At each end of a vacuum lifter's frame a bar carries two suction pads. Please design the bar; 400 a year.

Datum: the middle of the bar. The frame holds it at ±220 mm between pairs of plates 82 mm wide. Their M8 screws pass above and below the bar, 69.5 mm between centres.

Each pad hangs from a fork that straddles the bar, with 61.3 mm between its cheeks. A horizontal sleeve, 16 mm outside, goes through the bar, clamped between the cheeks by an M10 bolt, and lets the pad rock 5°; the fork's floor is 38.5 mm below the sleeve's axis. Crews need two pad positions on each side, ±355 and ±427 mm.

A pad normally pulls with 981 N. If one vacuum circuit fails, one pad of the two carries 1,962 N. The lifter tilts the pane from flat to upright and turns it, so these loads also come sideways, along the sleeve, at the pane's face about 75 mm below the sleeve's axis. Nothing may be longer than 1,100 mm overall. Outdoors, painted.

Fork and clamp screws both leave room for a section just over 60 mm, so a 60 mm square tube fits them: 0.65 mm free on each side in the fork and 0.75 mm to each screw. Its flat sides also suit the clamp plates.

The worst case is one pad with 1,962 N at the outer hole, 207 mm from the clamp's middle: 406 N m. With a 3 mm wall the section modulus is about 11,700 mm³, which gives 35 MPa with the pane flat. With the pane tilted 45° and the bar level, 287 N m bend the bar each way, 24.5 MPa apiece, so up to 49 MPa at a corner; the twist of 104 N m adds 5 MPa of shear. S355 carries that easily.

The four holes are 16.5 mm, half a millimetre over the sleeve, so that it can turn. They go through the upright walls at mid-height, where bending stress is lowest with the pane flat. With the pane upright these walls are bent most, but the outer pad then puts only 141 N m on the inner hole: 16 MPa in the drilled section, about 47 MPa at the hole's edge. Below the tube 8.5 mm stay free for the fork's floor to rock.

The bar is sawn to 1,000 mm, which leaves 73 mm beyond the outer holes. One drilling jig sets all four, and nothing is welded to it, so it stays straight.

CAD program (OpenSCAD, mm):

```openscad
// Crossbar. Origin in its middle; its length runs along Z, the sleeves along X, and Y is upright on the lifter.

$fn = 96;

TUBE = 60;
TUBE_R = 6;
TUBE_WALL = 3;
BAR_LENGTH = 1000;
PAD_X = 355;
PAD_SPARE = 72;
BOLT_SLEEVE_D = 16;
SLEEVE_HOLE = BOLT_SLEEVE_D + 0.5;
BOTH = [-1, 1];
eps = 0.01;

module rounded_rect(w, h, r) {
    offset(r = r)
        square([w - 2 * r, h - 2 * r], center = true);
}

module tube_section(w, h, wall, r) {
    difference() {
        rounded_rect(w, h, r);
        rounded_rect(w - 2 * wall, h - 2 * wall, r - wall);
    }
}

BAR_HOLES = [for (side = BOTH, x = [PAD_X, PAD_X + PAD_SPARE]) side * x];

difference() {
    linear_extrude(height = BAR_LENGTH, center = true)
        tube_section(TUBE, TUBE, TUBE_WALL, TUBE_R);
    for (z = BAR_HOLES)
        translate([0, 0, z])
            rotate([0, 90, 0])
                cylinder(d = SLEEVE_HOLE, h = TUBE + 2 * eps, center = true);
}
```
